A robot's water monitor turns on two swivels, and this is the inner half of each, with a 64 mm waterway through it. From its tail end, the datum, the neighbours are: a socket 32 mm deep, 80 mm in bore but 81.6 mm over the outer 21.5 mm, with four M8 set screws at 16 mm; a worm wheel of 82 mm bore and 5 mm keyway from 32.5 to 49 mm, pushed on from the tail; an outer race ring of 82.4 mm bore from 52 to 76 mm, with two rows of 8 mm polyamide-imide balls on an 82 mm circle at 58.5 and 69.5 mm; and a sealing bore of 80 mm from 77.4 to 85.5 mm. Water at 8 bar thrusts with 4.0 kN, recoil adds 800 N up to 200 mm off the axis, and the wheel brings 85 N m. It turns slowly, in wet and grit. Sixty are needed a year.

Everything is round about one axis and must run true, so it is turned from 6061-T6 bar. Hard anodising gives the ball races and seal seats a hard skin and resists the water. The balls are plastic, because steel ones would dent the aluminium under that skin.

Apart from the points of four drilled dimples, the wall is thinnest under the balls, 4.7 mm between the 73.4 mm groove floor and the bore. Thrust and recoil moment together stress it to about 15 MPa.

Diameters let each neighbour pass. The wheel slides over the 81.5 mm tail, is pressed on an 82.07 mm seat with a key, and stops at an 88 mm shoulder. The race ring comes over the other end. The ball grooves hug the balls on four flanks, so either row carries thrust both ways.

O-ring grooves lie 5 mm from the tail's end and at 81 mm, both on 80 mm bores. Four dimples, 3 mm deep, take the set screws: 4.8 kN of thrust and 85 N m put 1.3 kN on each. The socket's play lets the tail tilt, so the recoil moment of 160 N m adds up to 2.0 kN along the axis to one of them. That one then bears 3.2 kN, and on 8 x 3 mm that is 133 MPa, half of the alloy's yield of 276 MPa.

The model, in build123d:

```python
"""Spindle. The inner half of a swivel: tail, the wheel's seat and shoulder, two races and the water seal.
The tail's end, from which the brief measures, lies at z = -16"""

from math import cos, dist, radians, sin, sqrt
from build123d import *

GROOVE = {2: (1.6, 2.8), 3: (2.4, 4.2)}  # depth and width for an O-ring's cord
RING_GRIP = 0.07
EASE = 1.6
KEY_W = 10
KEY_H = 8
KEY_L = 50
WAY = 64  # clear bore of the waterway
CHAMBER_H = 36
SPINDLE_D = 80
SPINDLE_TOP = 69
SOCKET_DEPTH = 32
TAIL_Z = -16
TAIL_SEAL = 5
TAIL_PINS = 16
DIMPLE = 8.2
DIMPLE_DEPTH = 3
WATER_SEAL_Z = 65
TAIL_D, SOCKET_EASED = SPINDLE_D + EASE, 21.5
RACE_D = 82
RACE_ROWS = {180: 42.5, 270: 53.5}
RACE_BALL = 8
RACE_R, RACE_PLAY, RACE_GAP, RACE_DEPTH, RACE_CHANNEL = 0.52 * RACE_BALL, 0.04, 0.4, RACE_BALL / 2 + 0.3, 1.2
RACE_SHIFT = (RACE_R - RACE_BALL / 2 - RACE_PLAY) / sqrt(2)
RACE_FLANK = [(0, sqrt(RACE_R**2 - RACE_SHIFT**2) - RACE_SHIFT), (sqrt(RACE_R**2 - (RACE_CHANNEL / 2 + RACE_SHIFT) ** 2) - RACE_SHIFT, RACE_CHANNEL / 2)]
RACE_TOP = 60
WHEEL_BORE, WHEEL_KEY = 82, (14, 5, 3, 2.3)  # DIN 6885: length, width, and depth in shaft and hub
WORM_Z = 26
WHEEL_W = 14
X = Vector(1, 0, 0)
Z = Vector(0, 0, 1)


def at(point, way=Z, x=None):
    """A place whose z points the given way."""
    return Location(Plane(origin=point, x_dir=x, z_dir=way))


def polar(r, angle):
    return r * cos(radians(angle)), r * sin(radians(angle))


def radial(r, z, angles):
    return [at((*polar(r, a), z), (*polar(1, a), 0)) for a in angles]


def along(a, b, s, inset=0):
    """The point s from a toward b, and inset to the left."""
    u, v = ((q - p) / dist(a, b) for p, q in zip(a, b))
    return a[0] + s * u - inset * v, a[1] + s * v + inset * u


def outline(points, radii=0):
    """A face inside the points. A third number is the radius of the arc that arrives there; radii round the corners."""
    with BuildSketch() as sketch:
        with BuildLine():
            for a, b in zip(points, [*points[1:], points[0]]):
                RadiusArc(a[:2], b[:2], b[2]) if len(b) > 2 else Line(a[:2], b[:2])
        make_face()
        for point, r in zip(points, radii if isinstance(radii, list) else [radii] * len(points)):
            if r:
                fillet(sketch.vertices().sort_by_distance((*point[:2], 0))[0], r)
    return sketch.sketch


def turned(steps, edge=0.5):
    """The half section of a round piece from (diameter, z), anticlockwise, with its square outside edges chamfered."""
    points, out = [(s[0] / 2, *s[1:]) for s in steps], []
    for a, b, c in zip([points[-1], *points], points, [*points[1:], points[0]]):
        p, q = Vector(b[:2]) - Vector(a[:2]), Vector(c[:2]) - Vector(b[:2])
        square = len(b) == len(c) == 2 and abs(p.dot(q)) < 1e-6 and p.cross(q).Z > 0
        if edge and square and b[0] > 0 and min(p.length, q.length) > 2.5 * edge:
            out += [along(b, a[:2], edge), along(b, c, edge)]
        else:
            out.append(b)
    return Plane.XZ * outline(out)


def ring(inner, outer, z0, z1, edge=0):
    return turned([(inner, z0), (outer, z0), (outer, z1), (inner, z1)], edge)


def blind_hole(places, steps):
    """Holes of (diameter, depth) steps that end in the drill's point."""
    side = [p for (d, z), (_, top) in zip(steps, [(0, 0), *steps]) for p in ((d, -top), (d, -z))]
    section = turned([(0, 0), *side, (0, side[-1][1] - 0.3 * side[-1][0])][::-1], 0)
    tool = Solid.revolve(section.face(), 360, Axis.Z)
    with Locations(*places):
        add(tool, mode=Mode.SUBTRACT)


def seal_groove(d, z, cord=3, inside=False):
    """The groove for an O-ring that seals on diameter d."""
    depth, width = GROOVE[cord]
    inner, outer = (d - 2, d + 2 * depth) if inside else (d - 2 * depth, d + 2)
    revolve(ring(inner, outer, z - width / 2, z + width / 2), mode=Mode.SUBTRACT)


def ball_race(side, d, z):
    """Half of a four-point race on the circle d, in a shaft (-1) or a bore (1): two arcs that hug the balls, and a grease channel between them."""
    (_, rim), (depth, half), turn = *RACE_FLANK, -side * RACE_R
    points = [(0, -rim), (depth, -half, turn), (RACE_DEPTH, -half), (RACE_DEPTH, half), (depth, half), (0, rim, turn)]
    revolve(Plane.XZ * outline([(d / 2 + side * r, z + h, *arc) for r, h, *arc in points]), mode=Mode.SUBTRACT)


def key_seat(floor, z, length=KEY_L, width=KEY_W, sides=(1,)):
    with BuildSketch() as slot:
        SlotOverall(length, width)
    for s in sides:
        extrude(Plane((s * floor, 0, z), Z, s * X) * slot.sketch, KEY_H, mode=Mode.SUBTRACT)


TAIL_ANGLES = (45, 135, 225, 315)


def tail_steps(z):
    """The diameters of a tail that ends at z, each with its two ends."""
    step = z + SOCKET_DEPTH - SOCKET_EASED + 0.5
    return [(SPINDLE_D - 0.08, z, step), (TAIL_D - 0.08, step, z + SOCKET_DEPTH + 0.5)]


def tail_seats(z):
    """Seal groove and the dimples for four set screws on a tail that ends at z."""
    seal_groove(SPINDLE_D, z + TAIL_SEAL)
    blind_hole(radial(TAIL_D / 2, z + TAIL_PINS, TAIL_ANGLES), [(DIMPLE, DIMPLE_DEPTH)])


WHEEL_Z = (TAIL_Z + SOCKET_DEPTH + 0.5, WORM_Z - WHEEL_W / 2, WORM_Z + WHEEL_W / 2)  # the hub's end, and the teeth
WHEEL_KEY_AT = (WHEEL_BORE / 2 - WHEEL_KEY[2], WORM_Z - 1)

hub, _, high = WHEEL_Z
steps = [*tail_steps(TAIL_Z), (WHEEL_BORE + RING_GRIP, hub + 1, high), (WHEEL_BORE + 6, high, CHAMBER_H - 1), (RACE_D - RACE_GAP, CHAMBER_H - 1, RACE_TOP - 0.5), (SPINDLE_D - 0.3, RACE_TOP - 0.5, SPINDLE_TOP)]
with BuildPart() as spindle:
    revolve(turned([(WAY, TAIL_Z), *((d, z) for d, *ends in steps for z in ends), (WAY, SPINDLE_TOP)]))
    for z in RACE_ROWS.values():
        ball_race(-1, RACE_D, z)
    seal_groove(SPINDLE_D, WATER_SEAL_Z)
    tail_seats(TAIL_Z)
    key_seat(*WHEEL_KEY_AT, *WHEEL_KEY[:2])

result = spindle.part
```
